Wanted: a weather cover for the rear of an engine-mounted solenoid actuator. It carries no working load. Distances are from the body's rear face.

- Body: recess 54 mm across, 5 deep; three M2 cone-point set screws come in radially, 2.3 mm ahead of the face. The cover must go on at any angle and be drawn tight.
- O-ring: 1.5 mm cord on a 47 mm seat in a 49.1 mm rim, centred 1.5 ahead of the face.
- Inside: screw heads out to radius 23, until 3.5 behind; a 35.6 mm bearing housing, until 21.5, and its 16 mm stem, until 26; a 6 mm rod, reaching 43.1 at worst.
- Outside: a lead clip's heel lies 30.3 mm from the axis and relies on the cover to stop it turning.
- Depth available: 60 mm.
- Oil, spray, shaking, -40 to +110 °C; low mass.
- 1,200 a year.

With no load to carry, the cover can be light. It is turned from aluminium bar, because 1,200 a year would not repay a drawing or casting die.

The spigot is 53.92 mm across and 4.8 long, just short of the recess floor, so the shoulder seats first. A V-groove runs all round it, which allows any angle. The groove lies 0.15 mm behind the set screws' axis, so their cones bear on its front flank and pull the shoulder tight.

The O-ring runs in a 49.4 mm bore, which squeezes the cord by 20%. A tapered mouth lets it in without cutting.

Behind the seal the bore opens to 57 mm and leaves a 1.5 mm wall. That removes about 60 g. The outside is 60 mm, 0.3 from the clip's heel.

The end is a shallow cone, 2.3 mm thick at its flat and 2.0 under a 19 mm dimple. Its inside lies at 43.7 mm, 0.6 clear of the rod.

The part in CadQuery (millimetres):

```python
"""Cover. Its origin is in the spigot's front end, 4.8 ahead of the body's rear face, and its closed end points to -Z.
A name that ends in _AT is a depth behind the actuator's mounting face, which lies 70 ahead of the body's rear face."""

import cadquery as cq

LENGTH = 116                        # mounting face to the cover's end
BREAK, LEAD_IN = 0.3, 0.5           # chamfers on free edges, and where pieces go together
BODY_AT = 70
RECESS_D = 54
SET_AT = 67.7
COVER_D, BARREL_AT, COVER_EDGE = 60, 110, 1.5
END_D, END_T, DIMPLE_D, DIMPLE = 35, 2.3, 19, 0.3
COVER_SPIGOT_D, COVER_SPIGOT_L = RECESS_D - 0.08, 4.8
COVER_MOUTH, RAMP_L = 49.4, 1.3                             # the O-ring's bore and its lead-in
COVER_WALL, NECK_AT, THIN_AT, DISH_AT, DISH_D = 1.5, 72, 107.5, 109.8, 34   # the thin barrel, and the cone inside the end
VEE_DEPTH, VEE_OFFSET = 0.9, 0.15   # the set screws' cones bear on the groove's front flank and draw the shoulder tight


def turned(*corners):
    """A round piece, from the (diameter, depth) corners of its half section."""
    return (
        cq.Workplane("XZ")
        .polyline([(d / 2, -depth) for d, depth in corners])
        .close()
        .revolve(360, (0, 0, 0), (0, 1, 0))
    )


front = BODY_AT - COVER_SPIGOT_L
neck, thin, dish, barrel, end, vee = (depth - front for depth in (NECK_AT, THIN_AT, DISH_AT, BARREL_AT, LENGTH, SET_AT + VEE_OFFSET))

cover = turned(
    (COVER_MOUTH + 2 * LEAD_IN, 0), (COVER_SPIGOT_D - 2 * BREAK, 0), (COVER_SPIGOT_D, BREAK),
    (COVER_SPIGOT_D, COVER_SPIGOT_L), (COVER_D, COVER_SPIGOT_L),
    (COVER_D, barrel - COVER_EDGE), (COVER_D - 2 * COVER_EDGE, barrel), (END_D, end), (0, end), (0, end - END_T),
    (DISH_D, end - END_T), (COVER_MOUTH, dish), (COVER_MOUTH, RAMP_L),
)
thin_bore = cq.Workplane("XY", origin=(0, 0, -thin)).circle(COVER_D / 2 - COVER_WALL).extrude(thin - neck)
groove = turned((COVER_SPIGOT_D, vee - VEE_DEPTH), (COVER_SPIGOT_D, vee + VEE_DEPTH), (COVER_SPIGOT_D - 2 * VEE_DEPTH, vee))
dimple = cq.Workplane("XY", origin=(0, 0, -end)).circle(DIMPLE_D / 2).extrude(DIMPLE)

result = cover.cut(thin_bore).cut(groove).cut(dimple)
```
